The elbow of a desktop robot arm needs a pivot. Two printed links, 7 and 5 mm wide, swing side by side in a fork whose outer faces are 22 mm apart. All the holes in line are reamed to 4.03 mm.

An M3 screw runs through the middle of the pivot, with its head against one side, and a washer and lock nut on the other. Whoever assembles or repairs the arm will tighten that nut by feel, and the links must still swing freely. Play at this joint shows up at the gripper as sideways rocking.

The pivot sees up to 13 N when the motor stalls, and slow back-and-forth motion through every lesson. There is no oiling. 100 a year.

A screw thread running in printed plastic wears the holes, and here that would show at the gripper, so the links get a smooth sleeve and the screw only holds it in.

Drawn brass tube of 4 mm comes with a good surface and fits the 4.03 mm holes with 0.03 mm of play. Its 3.1 mm bore passes the M3 screw. The pressure is low: 13 N on the wider link is 13 / (4 × 7) = 0.5 MPa, fine for dry brass on plastic.

Length is the size that matters. At 22.2 mm the tube is 0.2 mm longer than the fork is wide, so the nut clamps screw, washer and tube together and can't squeeze the fork onto the links. The tube is therefore sawn and then faced to length. Both ends have a 0.2 mm chamfer outside, so that it enters the reamed holes without scraping them.

CAD program (OpenSCAD, mm):

```openscad
// Elbow tube.

$fn = 96;

END_PLAY = 0.2;  // the tube is this much longer than the fork is wide
ARM_Y = [-17, 5];
TUBE_D = 4;
TUBE_BORE = 3.1;
TUBE_CHAMFER = 0.2;
ELBOW_TUBE_L = ARM_Y[1] - ARM_Y[0] + END_PLAY;

module tube(length) {
    r = TUBE_D / 2;
    bore_r = TUBE_BORE / 2;
    rotate_extrude()
        polygon([
            [bore_r, 0],
            [r - TUBE_CHAMFER, 0],
            [r, TUBE_CHAMFER],
            [r, length - TUBE_CHAMFER],
            [r - TUBE_CHAMFER, length],
            [bore_r, length]
        ]);
}

tube(ELBOW_TUBE_L);
```
